The table of a hand-lever sheet shear stands on two legs and carries every other group. 300 a year, indoors. Datum: middle of the cut line in the top face; x right, y rear, z up, mm.
- Fixed blade 1040 x 60 x 15, edge at y 0, x −400 to 640. M12 screws at x −360, −180, 20, 220, 420, 600, z −30; M12 jack screws at (+18,+14), (−18,−14) from each. Load 5.1 kN down, 1.3 kN forward.
- Legs, z −176: M12 at x ±584, y −55 to −283 by 76.
- Pivot housing, z −15: M16 at (−598,126), (−598,172), (−418,92), (−418,150); 10 mm dowels (−614,149), (−418,182).
- Buffer, z −31: M8 (655,26).
- Gauge guide, z −70: M12 (53/153,−266/−90).
- Right end: 20 mm shaft (y −200, z −104.5), bearing 76 at x 636, M8 ±27; 10 mm rod (−64,−138).
- 6 mm pointers, 40 long: tips at (667,−200,−47.5), (129,−14,−143).
- Front stop: 18 mm necks 692 apart, heads 38 gripping at z −20; 200 travel, 20° swing.
- Side fence: M5, x 624, y −50 to −560 by 170.
- To clear: moving blade, y 0 to 12: x −418 to 624, down to z −46, at its left end −33. Its arm, y 12 to 40, runs on to the left past the pivot at x −498, down to z −18 beside the blade's end and −6 under the pivot; near x −320 a ramp on it reaches y 81. Back fence: x up to 610, y from 2, z −36 to 4; tips down and rearward. Rack, running fore and aft: x 103, top z −127.

So many seats at different heights call for a casting. I choose grey iron, sand cast face down so that the soundest metal lies in the top, then stress relieved and milled.

The top is 22 thick over 14 mm ribs, and milled to 20 where the stop's heads run. Two L-shaped slots, 22 wide, let the stop slide; their cross legs let it swing.

The rear wall is the beam under the blade. Behind the blade seat about 24 mm remains, 115 high. Spanning some 1110 between the leg seats, 5.1 kN at mid-span gives 1.4 kNm, under 30 MPa even without the top's help.

The jack screws stand in threads in the blade seat, so the seat itself needn't set the blade gap. A shelf at the left rear takes the pivot housing and a lug at the right rear the buffer, both on sloping brackets. Gusseted flanges 18 thick take the legs' bolts. Holes of 30 mm in the end walls take lifting shackles.

The part in build123d (millimetres):

```python
"""Table."""

from math import copysign, cos, radians, sin, sqrt, tan
from build123d import *

DRAFT, POCKET_DRAFT, BLEND = 1, 1.5, 4  # degrees outside and in pockets, and the radius in inside corners
STOCK = 5
IRON_TAP_DEEP = 26  # blind threads for the gauge guide and the buffer
CUTTER_R = 11
TABLE_L, TABLE_D, TABLE_H = 1280, 605, 750
TABLE_END = TABLE_L / 2
RIM_H, RIM_T = 50, 16
END_WALL_T, END_WALL_H = 14, 176
SEAT_W, SEAT_T = 86, 18  # the flange that stands on a leg
GUSSET_W, GUSSET_H = 63, 72
TOP_T, RIB_T, RIB_H, RIB_RUN = 22, 14, 65, 90
TRACK_W, TRACK_T = 44, 20  # milled under the slots for the sliding nuts
REAR_WALL_T, REAR_WALL_H, REAR_RELIEF = 40, 115, 3
SLOT_W, SLOT_X, SLOT_END_X, SLOT_BEND = 22, 346, 137, 30
SLOT_FRONT, SLOT_REAR = -473, -115
SHELF_RIGHT, SHELF_REAR, SHELF_TOP, SHELF_UNDER = -398, 200, -15, -50  # carries the pivot housing
HEEL_GAP_X, HEEL_GAP_FLOOR = -460, -45  # room for the upper blade's heel
SLING_D, SLING_YS, SLING_Z = 30, (-340, -100), -55  # holes for lifting shackles in both end walls
TABLE_PARTING, SHELF_TAP_DEEP = SHELF_TOP + STOCK, SHELF_TOP - HEEL_GAP_FLOOR + SEAT_T
LEG_Y = -169
LEG_TOP_HALF = 181
LEG_BOLT_X, LEG_BOLT_YS = 56, (-114, -38, 38, 114)
BLADE_L, BLADE_H, BLADE_T = 1040, 60, 12
BLADE_GAP = 0.1  # from heel to fence
BLADE_SCREWS = (-480, -300, -100, 100, 300, 480)  # from the blade's middle
LOWER_T = 15
LOWER_X = TABLE_END - BLADE_L / 2
JACK_D = 12
JACK_OUT = 0.5
JACK_TAP_DEEP = 16
JACK_X = 18
JACK_Z = 14
HIGH_JACKS, LOW_JACKS = ([(x + side * JACK_X, side * JACK_Z - BLADE_H / 2) for x in BLADE_SCREWS] for side in (1, -1))
LOWER_SEAT, BLADE_WAY_FLOOR = -LOWER_T - JACK_OUT, -85
PIVOT_X, PIVOT_Z = -498, 802
ARM_RAISED, ARM_SWING = 26, 25.5
ARM_T = 28
ARM_Y = BLADE_GAP + BLADE_T  # its front face, on which the blade lies
EDGE_R, EDGE_U, EDGE_V = 6800, 495, -98  # the cutting edge's arc and its lowest point
BLADE_STANDS_OUT = 15
TOWER_FRONT = 44
HOUSING_BOLTS = [(-100, 126), (-100, 172), (80, 92), (80, 150)]  # from the pivot
HOUSING_DOWELS = [(-116, 149), (80, 182)]
DOWEL_D = 10
DOWEL_HOLE = DOWEL_D - 0.02  # through housing and shelf, so that the dowels can be driven out
BUFFER_X = 655
BUFFER_D = 40
BUFFER_H = 40
FENCE_SCREWS, FENCE_TAP_DEEP = (-50, -220, -390, -560), 13  # under the scale
SCALE_X = 624
GAUGE_SET, GAUGE_LEAST, GAUGE_RANGE = 170, 2, 580  # at its least the fence stays clear of the lower blade's edge
GAUGE_OUT = GAUGE_LEAST + GAUGE_RANGE - GAUGE_SET
RACK_X = 103
RACK_Z = 600
RACK_TOP = 23
RACK_FRONT = -720
MODULE = 3
PINION_TEETH = 17
PINION_R = MODULE * PINION_TEETH / 2
PINION_Y, PINION_Z = -200, RACK_Z + RACK_TOP - MODULE + PINION_R
PINION_SHAFT_D = 20
GUIDE_FRONT = RACK_FRONT + GAUGE_OUT
GUIDE_L = 260
GUIDE_TOP = 80
GUIDE_Y = GUIDE_FRONT + GUIDE_L / 2
GUIDE_BOLTS = [(x, y) for x in (-50, 50) for y in (-88, 88)]
GUIDE_POST_W = 32
GAUGE_LOCK_W = 32
GAUGE_LOCK_Z = 12
GAUGE_LOCK_Y = (GUIDE_L - GAUGE_LOCK_W) / 2
LOCK_ROD_D = 10
LOCK_WAY_D = LOCK_ROD_D + 3
BEARING_D = 76
BEARING_SCREW_Y = 27
BEARING_X, BEARING_SEAT_D, SHAFT_WAY_D = TABLE_END - 4, BEARING_D + 4, PINION_SHAFT_D + 4
DIAL_D = 110
POINTER_D = 6
POINTER_L = 40
POINTER_R = DIAL_D / 2 + 2
RACK_POINTER_X, RACK_POINTER_Y, RACK_POINTER_Z = RACK_X + 26, -14, RACK_Z + 7  # the tip of its pointer, under the table's rear wall
PITCH = {3: 0.5, 5: 0.8, 6: 1, 8: 1.25, 10: 1.5, 12: 1.75, 16: 2, 20: 2.5}
UP = (0, 0, 1)
DOWN = (0, 0, -1)
REAR = (0, 1, 0)
LEFT = (-1, 0, 0)
RIGHT = (1, 0, 0)
BELOW = (Align.CENTER, Align.CENTER, Align.MAX)


def facing(way, x, y, z):
    """A place whose z axis points that way."""
    return Plane(origin=(x, y, z), x_dir=REAR if way[0] else RIGHT, z_dir=way).location


def at_y(y):
    """The plane of an outline in x and z; a negative extrusion goes to the rear."""
    return Plane.XZ.offset(-y)


def block(xs, ys, zs, mode=Mode.ADD):
    with Locations((sum(xs) / 2, sum(ys) / 2, sum(zs) / 2)):
        Box(*(abs(b - a) for a, b in (xs, ys, zs)), mode=mode)


def drill(places, d, depth):
    with Locations(*places):
        Cylinder(d / 2, depth, align=BELOW, mode=Mode.SUBTRACT)


def tap(places, d, depth):
    """Blind threads, with the core drilled two pitches deeper."""
    drill(places, d, depth)
    drill(places, round(d - PITCH[d], 1), depth + 2 * PITCH[d])


def round_corners(sketch, corners):
    """Fillets the sketch at each corner (x, y, radius)."""
    for x, y, radius in corners:
        fillet(sketch.vertices().sort_by_distance((x, y, 0))[0], radius)


def outline(plane, *corners):
    """A polygon on the plane; a corner (x, y, radius) is rounded."""
    points = [corner[:2] for corner in corners]
    if sum(a[0] * b[1] - a[1] * b[0] for a, b in zip(points, points[1:] + points[:1])) < 0:
        points.reverse()
    with BuildSketch(plane) as sketch:
        Polygon(*points, align=None)
        round_corners(sketch, [corner for corner in corners if len(corner) == 3])
    return sketch.sketch


def symmetric(*half):
    """The corners of a right half, followed by their mirror images."""
    return [*half, *[(-corner[0], *corner[1:]) for corner in reversed(half)]]


def oblong(plane, us, vs, radius=None):
    """A rectangle between two pairs of limits."""
    (u0, u1), (v0, v1) = us, vs
    return outline(plane, *[(u, v, radius) if radius else (u, v) for u, v in ((u0, v0), (u1, v0), (u1, v1), (u0, v1))])


def lean(height, angle=DRAFT):
    """How far a drafted wall falls back over this height."""
    return height * tan(radians(angle))


def drafted(sketch, *lengths, angle=DRAFT, edge=0):
    """The sketch drawn out by each length and narrowing as a pattern does; edge is the radius round the far ends."""
    plane = Plane(sketch.faces()[0])
    with BuildPart() as body:
        for face in sketch.faces():
            for length in lengths:
                with BuildPart() as half:
                    extrude(face, amount=length, dir=plane.z_dir)
                    draft(half.faces().filter_by(plane, reverse=True), plane, copysign(angle, length))
                    if edge:
                        fillet(half.faces().sort_by(Axis(plane.origin, plane.z_dir * length))[-1].edges(), edge)
    return body.part


def cast_boss(places, d, length, angle=POCKET_DRAFT):
    """Drafted rounds that reach back from their faces."""
    with Locations(*places):
        Cone(d / 2 + lean(length, angle), d / 2, length, align=BELOW)


def inside_corners(part):
    """The sharp hollow edges of a part."""
    sides, corners = {}, []
    for face in part.faces():
        for edge in face.edges():
            sides.setdefault(edge, []).append(face)
    for edge, faces in sides.items():
        first, second = faces[0].normal_at(edge @ 0.5), faces[-1].normal_at(edge @ 0.5)
        if first.get_angle(second) > 20 and part.solid().is_inside(edge @ 0.5 + (first - second).normalized() * 0.1):
            corners.append(edge)
    return corners


def on_blade(u, rise=0):
    """The point at u on the arc that runs `rise` above the cutting edge."""
    return u, EDGE_V + EDGE_R - sqrt((EDGE_R - rise) ** 2 - (u - EDGE_U) ** 2)


def turned(u, v, angle):
    return u * cos(radians(angle)) - v * sin(radians(angle)), u * sin(radians(angle)) + v * cos(radians(angle))


BUFFER_Z = PIVOT_Z + turned(*on_blade(BUFFER_X - BUFFER_D / 2 + 2 - PIVOT_X, BLADE_STANDS_OUT), ARM_RAISED - ARM_SWING)[1] - BUFFER_H
BUFFER_Y = ARM_Y + ARM_T / 2
HEEL_GAP = [(HEEL_GAP_X, -REAR_RELIEF, CUTTER_R), (SHELF_RIGHT + 20, -REAR_RELIEF), (SHELF_RIGHT + 20, TOWER_FRONT), (HEEL_GAP_X, TOWER_FRONT, CUTTER_R)]
BLADE_SEAT = [(TABLE_END - BLADE_L - CUTTER_R, LOWER_SEAT, CUTTER_R), (TABLE_END + 60, LOWER_SEAT), (TABLE_END + 60, 8),
              (TABLE_END - BLADE_L - CUTTER_R, 8, CUTTER_R)]
BLADE_WAY = [(TABLE_END - 120, -REAR_RELIEF, CUTTER_R), (TABLE_END - 10, -REAR_RELIEF, CUTTER_R), (TABLE_END - 10, 70),
             (TABLE_END - 120, 70)]  # for the upper blade's tip and the back fence's end


def table_hollows():
    """The room between the table's walls, and the pockets between its ribs."""
    inside, mouth = TABLE_END - END_WALL_T, Plane.XY.offset(-END_WALL_H - STOCK)
    deep = END_WALL_H + STOCK - TOP_T
    gain = lean(END_WALL_H + STOCK - RIB_H, POCKET_DRAFT)  # of each wall, from the mouth to the ribs
    front, rear = RIM_T - TABLE_D - gain - 2, gain - REAR_WALL_T + 1
    pads = [(RACK_X + x, GUIDE_Y + y) for x, y in GUIDE_BOLTS]
    (pad_left, pad_front), (pad_right, _) = pads[0], pads[-1]
    ribs = [((-440, -TABLE_D), (-440, 0)), ((450, -TABLE_D), (450, 0)), ((pad_left, -TABLE_D), (pad_left, 0)),
            ((-270, -TABLE_D), (-270, pad_front)), ((-270, pad_front), (pad_right, pad_front)), ((pad_right, pad_front), (pad_right, 0)),
            ((-TABLE_END, -420), (-440, -420)), ((450, -420), (TABLE_END, -420))]  # clear of the sliding nuts
    with BuildPart() as room:
        add(drafted(oblong(mouth, (-inside, inside), (-TABLE_D - 40, rear), 8), deep, angle=POCKET_DRAFT))
        extrude(outline(Plane.YZ, (-TABLE_D - 40, 0), (-TABLE_D - 40, -RIM_H), (RIM_T - TABLE_D, -RIM_H), (RIB_RUN - TABLE_D, -RIB_H, 100), (0, -RIB_H), (0, 0)),
                amount=TABLE_END, both=True, mode=Mode.SUBTRACT)
        fillet([edge for edge in room.edges() if edge.center().Z > -RIB_H - 1], BLEND)
    with BuildSketch(mouth) as cells:
        with Locations((0, (front + rear) / 2)):
            Rectangle(2 * inside, rear - front)
        for (x0, y0), (x1, y1) in ribs:
            with Locations(((x0 + x1) / 2, (y0 + y1) / 2)):
                Rectangle(x1 - x0 + RIB_T - 2 * gain, y1 - y0 + RIB_T - 2 * gain, mode=Mode.SUBTRACT)
        with Locations(*pads):
            Circle(GUIDE_POST_W / 2 + 8 - gain, mode=Mode.SUBTRACT)
        fillet(cells.vertices(), 14)
    return room.part, drafted(cells.sketch, deep, angle=POCKET_DRAFT, edge=6)


def table_casting():
    """It is poured face down, and parts level with the shelf."""
    parting, deep = Plane.XY.offset(TABLE_PARTING), -END_WALL_H - STOCK - TABLE_PARTING
    end, inside, seat_in = TABLE_END + lean(-TABLE_PARTING), TABLE_END - END_WALL_T, TABLE_END - SEAT_W + 3
    seat_front, seat_rear, seat_top = LEG_Y - LEG_TOP_HALF, LEG_Y + LEG_TOP_HALF, SEAT_T - END_WALL_H
    with BuildPart() as casting:
        # Top, walls, shelf for the pivot housing and lug for the buffer
        add(drafted(oblong(parting, (-end, end), (-TABLE_D - STOCK, -REAR_RELIEF)), STOCK - TABLE_PARTING))
        add(drafted(outline(parting, (-end, -TABLE_D - STOCK), (end, -TABLE_D - STOCK), (end, 7 - LOWER_T, 10), (BUFFER_X + 22, BUFFER_Y - 22, 18),
                            (BUFFER_X + 22, BUFFER_Y + 22, 18), (inside, BUFFER_Y + 22, 18), (inside, seat_rear + 2, 6), (seat_in - 3, seat_rear + 2, 6),
                            (seat_in - 3, -REAR_RELIEF, 6), (SHELF_RIGHT, -REAR_RELIEF, 6), (SHELF_RIGHT, SHELF_REAR, 12), (-end, SHELF_REAR, 12)), deep))
        for xs in ((-TABLE_END, SHELF_RIGHT - 1), (seat_in - 2, TABLE_END)):
            extrude(outline(Plane.YZ.offset(xs[0]), (-10, TABLE_PARTING - 1), (6, TABLE_PARTING - 1), (0.5 - REAR_RELIEF, TABLE_PARTING + 0.5, BLEND),
                            (-1 - REAR_RELIEF, TABLE_PARTING + 9)), amount=xs[1] - xs[0])
        # Shelf and lug stand on sloping brackets
        extrude(outline(Plane.YZ, (seat_rear, -END_WALL_H - STOCK), (seat_rear + 4, seat_top, 10), (SHELF_REAR + 10, SHELF_UNDER - 6),
                        (SHELF_REAR + 10, -END_WALL_H - STOCK)), amount=TABLE_L, both=True, mode=Mode.SUBTRACT)
        for xs, front, floor in (((-inside, -seat_in - 4), seat_rear + 8, SHELF_UNDER), ((12 - seat_in, HEEL_GAP_X - 18), 0, SHELF_UNDER),
                                 ((HEEL_GAP_X - 2, SHELF_RIGHT + 40), 6, HEEL_GAP_FLOOR - SEAT_T)):
            add(drafted(oblong(Plane.XY.offset(-END_WALL_H - STOCK), xs, (front, SHELF_REAR + 40), 12), END_WALL_H + STOCK + floor, angle=POCKET_DRAFT, edge=6),
                mode=Mode.SUBTRACT)
        # The rear wall spans between the two leg seats
        extrude(outline(Plane.XZ, *symmetric((seat_in, -END_WALL_H - STOCK), (seat_in - lean(END_WALL_H + STOCK - REAR_WALL_H, POCKET_DRAFT), -REAR_WALL_H, 20))),
                amount=TABLE_D, both=True, mode=Mode.SUBTRACT)
        for hollow in table_hollows():
            add(hollow, mode=Mode.SUBTRACT)
        # Leg seats with their gussets
        gain = lean(SEAT_T + STOCK, POCKET_DRAFT)
        for side in (-1, 1):
            extrude(outline(at_y(seat_front), (side * seat_in, -END_WALL_H - STOCK), (side * (seat_in - gain), seat_top, 3), (side * (inside - 4), seat_top, 6),
                            (side * (inside + 2), seat_top + 20), (side * (inside + 2), -END_WALL_H - STOCK)), amount=seat_front + REAR_WALL_T - 10)
            extrude(outline(at_y(seat_front), (side * (inside + 2), seat_top), (side * (TABLE_END - GUSSET_W), seat_top),
                            (side * (inside + 2), GUSSET_H - END_WALL_H)), amount=-END_WALL_T)
            extrude(outline(Plane.YZ.offset(side * inside), (-REAR_WALL_T - 6, seat_top), (3 - REAR_WALL_T, seat_top, BLEND), (6 - REAR_WALL_T, seat_top + 20),
                            (6 - REAR_WALL_T, seat_top - 1)), amount=side * (seat_in + 3 - inside))
        fillet([edge for edge in inside_corners(casting) if -1 < edge.center().Y - seat_front < END_WALL_T + 1 and edge.center().Z < -RIB_H - 20], 3)
        # The end walls rise to the rim
        extrude(outline(Plane.YZ, (-TABLE_D - 10, -RIM_H), (RIM_T - TABLE_D, -RIM_H), (seat_front, -END_WALL_H), (seat_front + 2 * STOCK, -END_WALL_H - STOCK),
                        (-TABLE_D - 10, -END_WALL_H - STOCK)), amount=TABLE_L, both=True, mode=Mode.SUBTRACT)
        cast_boss([facing(DOWN, RACK_X + x, GUIDE_Y + y, RACK_Z + GUIDE_TOP - TABLE_H - STOCK) for x, y in GUIDE_BOLTS], GUIDE_POST_W, 12, angle=30)
    return casting.part


def slot_path(side):
    """The middle line of an L slot: from its end across the table, round the bend, and toward the middle."""
    start, corner = (SLOT_REAR, SLOT_FRONT)[::side]
    return (side * SLOT_X, start), (side * SLOT_X, corner), (side * SLOT_END_X, corner)


pad_z, buffer_seat = RACK_Z + GUIDE_TOP - TABLE_H, BUFFER_Z - TABLE_H
pads = [facing(DOWN, RACK_X + x, GUIDE_Y + y, pad_z) for x, y in GUIDE_BOLTS]
shaft = facing(RIGHT, BEARING_X, PINION_Y, PINION_Z - TABLE_H)
with BuildPart() as table:
    add(table_casting())
    # Top, front edge and leg seats
    block((-TABLE_L, TABLE_L), (-TABLE_D, TABLE_D), (-END_WALL_H, 0), Mode.INTERSECT)
    drill([facing(DOWN, side * (TABLE_END - LEG_BOLT_X), LEG_Y + y, -END_WALL_H) for side in (-1, 1) for y in LEG_BOLT_YS], 12, SEAT_T)
    tap([Pos(SCALE_X, y, 0) for y in FENCE_SCREWS], 5, FENCE_TAP_DEEP)
    drill([facing(way, way[0] * TABLE_END, y, SLING_Z) for way in (LEFT, RIGHT) for y in SLING_YS], SLING_D, END_WALL_T + 6)
    # Two L slots for the table stop
    for width, depth in ((SLOT_W, TOP_T), (TRACK_W, TOP_T - TRACK_T)):
        with BuildSketch(Plane.XY.offset(-TOP_T)):
            for side in (-1, 1):
                with BuildLine(mode=Mode.PRIVATE) as path:
                    FilletPolyline(*slot_path(side), radius=SLOT_BEND)
                SlotArc(path.wire(), width)
        extrude(amount=depth, dir=UP, mode=Mode.SUBTRACT)
    # Seats of the pivot housing and the buffer
    block((-TABLE_L, SHELF_RIGHT + 20), (-REAR_RELIEF, TABLE_D), (SHELF_TOP, 0), Mode.SUBTRACT)
    drill([Pos(PIVOT_X + x, y, SHELF_TOP) for x, y in HOUSING_BOLTS], 16, SHELF_TAP_DEEP)
    drill([Pos(PIVOT_X + x, y, SHELF_TOP) for x, y in HOUSING_DOWELS], DOWEL_HOLE, SHELF_TAP_DEEP)
    block((TABLE_END - 30, TABLE_L), (LOWER_SEAT, TABLE_D), (buffer_seat, 0), Mode.SUBTRACT)
    tap([Pos(BUFFER_X, BUFFER_Y, buffer_seat)], 8, IRON_TAP_DEEP)
    # Room for both blades, and the lower one's screws and jack screws
    for corners, floor in ((HEEL_GAP, HEEL_GAP_FLOOR), (BLADE_SEAT, -BLADE_H), (BLADE_WAY, BLADE_WAY_FLOOR)):
        extrude(outline(Plane.XY, *corners), amount=floor, mode=Mode.SUBTRACT)
    drill([facing(REAR, LOWER_X + x, LOWER_SEAT, -BLADE_H / 2) for x in BLADE_SCREWS], 12, REAR_WALL_T + LOWER_SEAT + 10)
    drill([facing(REAR, LOWER_X + x, LOWER_SEAT, z) for x, z in LOW_JACKS], JACK_D, REAR_WALL_T + LOWER_SEAT + 10)
    tap([facing(REAR, LOWER_X + x, LOWER_SEAT, z) for x, z in HIGH_JACKS], JACK_D, JACK_TAP_DEEP)
    # Pads for the gauge guide, and the seat of its shaft's bearing
    drill([pad * Pos(0, 0, STOCK) for pad in pads], 2 * GUIDE_POST_W, STOCK)
    tap(pads, 12, IRON_TAP_DEEP)
    drill([shaft * Pos(0, 0, STOCK)], BEARING_SEAT_D, STOCK)
    drill([shaft], SHAFT_WAY_D, END_WALL_T + 2)
    drill([shaft * Pos(y, 0, 0) for y in (-BEARING_SCREW_Y, BEARING_SCREW_Y)], 8, END_WALL_T + 2)
    # Holes for the pointers of dial and rack, and for the lock rod
    drill([shaft * Pos(0, POINTER_R, STOCK)], POINTER_D, END_WALL_T + 8)
    drill([facing(DOWN, RACK_POINTER_X, RACK_POINTER_Y, RACK_POINTER_Z - TABLE_H)], POINTER_D, POINTER_L + 2)
    drill([facing(RIGHT, TABLE_END, GUIDE_Y + GAUGE_LOCK_Y, RACK_Z + GAUGE_LOCK_Z - TABLE_H)], LOCK_WAY_D, END_WALL_T + 6)

result = table.part
```
